A robot mower's 1.3 kg battery must not rattle or beat against its surroundings when the mower bumps over roots, with shocks of about 10 g, and this part fills the gap in two places, both dry. One is between the flat floor of the chassis well and the flat underside of the battery's case, which four screws also hold to the chassis; the other is inside the case, between the cover and the cell block, whose top consists of studs 11.5 mm square at a pitch of 20.5 mm, with a 6 mm hole through each but those at the edge. Both gaps are 5 mm, give or take 1 mm, each offers at least 60 x 120 mm, and with one pad in each place 120,000 are needed a year.

The gap can be anything from 4 to 6 mm, and the pad must press in all of them. Cut 7 mm thick, it is squeezed by 2 mm at the nominal gap, and still by 1 mm at the widest. Foam does this at a low force, so it doesn't strain the case.

I make it 40 x 112 mm, which fits both places with room to spare, so one part serves both. A 10 g shock on 1.3 kg is 128 N. Under the case it spreads over 4,480 mm², or 28 kPa, even if the screws take none of it. On the studs less than a quarter of the pad bears: it covers ten, each with 104 mm² left around its hole, or 1,040 mm². With the whole 1.3 kg the pressure there would be 123 kPa, and the foam gives further; that place should be tested.

The corners are rounded by 6 mm. The pad is a plain rectangle, cut from sheet on a steel-rule die.

The model, in build123d:

```python
"""Battery pad."""

from build123d import *

PAD_FREE = 7
BATTERY_PAD = (-20, 20, -56, 56, 6)


def panel(box, z=0, grow=0, plane=Plane.XY):
    """A rectangle x0, x1, y0, y1 with round corners, grown on all sides."""
    x0, x1, y0, y1, r = box
    with BuildSketch() as sketch:
        with Locations(((x0 + x1) / 2, (y0 + y1) / 2)):
            RectangleRounded(x1 - x0 + 2 * grow, y1 - y0 + 2 * grow, max(r + grow, 0.5))
    return plane.offset(z) * sketch.face()


with BuildPart() as foam:
    extrude(panel(BATTERY_PAD), PAD_FREE)

result = foam.part
```
